Carries one laboratory plate out of an instrument to a robot, and back in. Datum: plate centre x = y = 0, x outward; top of the guide's carriage z = 0; mm.
- Plate: 127.76 × 85.48 × 14.35, up to 250 g, standing at z = 9. The robot places it within 0.4 and may press down with 70 N.
- Guide carriage below: M3 threads at (−163 ± 10, −50 ± 10).
- Drive nut's bracket, resting at z = 13: two M4 screws from above at x = −170, y = 37 and 55.
- Inside the instrument, a heated block of 106 × 64, centred under the plate, rises through the tray and lifts the plate off.
- Front slot: 134 wide, z −1.5 to 24.5.
- Shut, a flap stands at x = 113.
- Travel 200; drive up to 100 N.
- Indoors; 80 a year.

The plate sits 163 mm in front of the only carriage, so the tray is a stiff cantilever: one 13 mm plate of 6061-T6, milled and black anodised. It is 297.5 mm long and 128 mm wide, which leaves 3 mm a side in the slot and 0.5 mm to the shut flap.

The nest is 4 mm deep and 0.4 mm larger than the plate on each side. A 2.5 mm chamfer round its rim leads in a plate that the robot sets down slightly off.

A window of 113.8 × 71.5 mm lets the heated block through with over 3.5 mm on each side. The plate still rests on 7 mm of ledge.

Beside the window two strips remain, 20.9 × 13 mm each without the ledges. Under 70 N they bend about 70 × 163³ / (3 × 69,000 × 7,640) = 0.19 mm; the twist from the carriage's place at one side comes on top.

The carriage's screws are countersunk from above; the bracket's M4 threads go right through.

The part in OpenSCAD (millimetres):

```openscad
// Tray. Drawn in the instrument's place: the plate's centre is at x = -700, y = 176, and the top of the guide's carriage at z = 196.

$fn = 96;
eps = 0.01;

PLATE = [127.76, 85.48];  // ANSI/SLAS 1 and 2 microplate
NEST_PLAY = 0.4;
CLEAR_M3 = 3.4;

RAIL12_HOLES = [20, 20];
LOWER_X = -584;
NEST_AT = [-700, 176];
NEST_Z = 205;
TRAY_X = [-885, LOWER_X - 3.5];
TRAY_W = 128;
TRAY_Z = [196, 209];
NEST_LEAD = 2.5;
TRAY_RAIL_AT = [-762.5, 126];
TRAY_BLOCK_X = -863;

// The corners of a rectangle about (x, y); two points where one side is 0.
function grid(x, y, dx, dy) = [
    for (i = dx == 0 ? [0] : [-1, 1], j = dy == 0 ? [0] : [-1, 1])
        [x + i * dx / 2, y + j * dy / 2]
];

function span(middle, length) = [middle - length / 2, middle + length / 2];

NUT_BLOCK_HOLES = grid(-870, 222, 0, 18);
TRAY_BLOCK_HOLES = grid(TRAY_BLOCK_X, TRAY_RAIL_AT[1], RAIL12_HOLES[0], RAIL12_HOLES[1]);

// Hole down from z, with a 45 degree lead at its mouth.
module bore(z, places, d, depth, lead = 0) {
    for (p = places) translate([p[0], p[1], z]) {
        translate([0, 0, -depth])
            cylinder(d = d, h = depth + eps);
        if (lead > 0)
            translate([0, 0, -lead])
                cylinder(r1 = d / 2, r2 = d / 2 + lead + eps, h = lead + eps);
    }
}

// For an ISO 10642 head.
module countersunk(z, places, d, clear, depth) {
    bore(z, places, clear, depth, (2.24 * d - clear) / 2);
}

// Block with rounded corners; its sides widen by flare towards the top.
module slab(x, y, radius, start, end, flare = 0) {
    hull()
        for (px = [x[0] + radius, x[1] - radius], py = [y[0] + radius, y[1] - radius])
            translate([px, py, start])
                cylinder(r1 = radius, r2 = radius + flare, h = end - start);
}

module nest(start, end, grow = 2 * NEST_PLAY, radius = 3.3, flare = 0) {
    slab(span(NEST_AT[0], PLATE[0] + grow), span(NEST_AT[1], PLATE[1] + grow),
         radius, start, end, flare);
}

module tray() {
    difference() {
        slab(TRAY_X, span(NEST_AT[1], TRAY_W), 3, TRAY_Z[0], TRAY_Z[1]);
        nest(NEST_Z, TRAY_Z[1] + eps);
        nest(TRAY_Z[1] - NEST_LEAD, TRAY_Z[1] + eps, flare = NEST_LEAD + eps);
        nest(TRAY_Z[0] - eps, TRAY_Z[1] + eps, -14, 6);  // the heated block rises through it
        countersunk(TRAY_Z[1], TRAY_BLOCK_HOLES, 3, CLEAR_M3, 20);
        bore(TRAY_Z[1], NUT_BLOCK_HOLES, 4, 20);
    }
}

tray();
```
